- Distribute water from one feed pipe to two spray loops inside a washer's trough.
- Datum: the feed pipe's axis, y 0, z 0. The pipe is 57 × 2 mm and arrives horizontally from outside.
- The loops are at y −210 and −660, in 33.7 mm tube with a 26.5 mm bore. Both ends of each are fed: one comes down from above, its axis 44 mm from the chain track, and can be cut to length, the other arrives horizontally from the conveyor side at z −65.
- Two brackets, at y −514 and +86, carry the part and will be cut to suit it.
- Room: 159 mm wide between chain track and wall, from z −155 to +70.
- Flow 31 m³/h, alkaline, up to 80 °C. Design pressure 5 bar.
- The ends are closed by separate plates.
- Make 80 a year.

Five pipe ends meet this piece, so flat faces save shaped cuts. I use stainless 304 rectangular tube, 120 × 60 × 5 mm, sawn to 830 mm and drilled.

The height comes from the outer side of the feed pipe to that of the lower loop end: 65 + 28.5 + 16.9 = 110 mm. A 120 mm tube leaves about 5 mm beyond each for the weld.

Flat walls bend under pressure. At 5 bar the moment is 413 N mm per mm of length, which gives 99 MPa in the plain section of a 5 mm wall. A 3 mm wall would reach about 285 MPa, above the steel's yield.

Inside, the water moves at only 1.6 m/s, so both loops see nearly the same pressure. The feed hole is 53 mm, the pipe's bore. Each loop has two 25 mm holes, one in the top and one in the inner side. The tube ends 50 mm beyond the farther loop, and at the other end 34 mm past the bracket.

The model, in FreeCAD:

```python
"""Wash header, about the middle of the tube's height: the feed pipe's axis is at z 27.
PIPE_Z, LOOP_Z0 and HEADER_Z are heights above the floor."""

import FreeCAD as App
import Part
from FreeCAD import Vector

PIPE_BORE = 53
PIPE_Z = 915
LOOP_Z0 = 850
HEADER_W = 60
HEADER_H = 120
HEADER_Z = 888
HEADER_WALL = 5
HEADER_PORT = 25
WASH_HEADER, WASH_LOOPS = (-710, 120), (-660, -210)  # ends and loops, from the feed pipe


def drill(d, depth, at, direction):
    return Part.makeCylinder(d / 2, depth, Vector(*at), direction)


def pad(w, h, ends):
    """A w by h bar along y, centred on the y axis."""
    return Part.makeBox(w, ends[1] - ends[0], h, Vector(-w / 2, ends[0], -h / 2))


ends = WASH_HEADER
loops = WASH_LOOPS
feed_z = PIPE_Z - HEADER_Z
ring = True

header = pad(HEADER_W, HEADER_H, ends)
long_edges = [e for e in header.Edges if e.BoundBox.YLength > HEADER_W]
header = header.makeFillet(HEADER_WALL, long_edges)
header = header.cut(pad(HEADER_W - 2 * HEADER_WALL, HEADER_H - 2 * HEADER_WALL, ends))

holes = [drill(PIPE_BORE, HEADER_W, (0, 0, feed_z), Vector(1, 0, 0))]
holes += [drill(HEADER_PORT, HEADER_H, (0, y, 0), Vector(0, 0, 1)) for y in loops]
if ring:
    holes += [drill(HEADER_PORT, HEADER_W, (0, y, LOOP_Z0 - HEADER_Z), Vector(-1, 0, 0)) for y in loops]

for hole in holes:
    header = header.cut(hole)

result = header.removeSplitter()
Part.show(result)
```
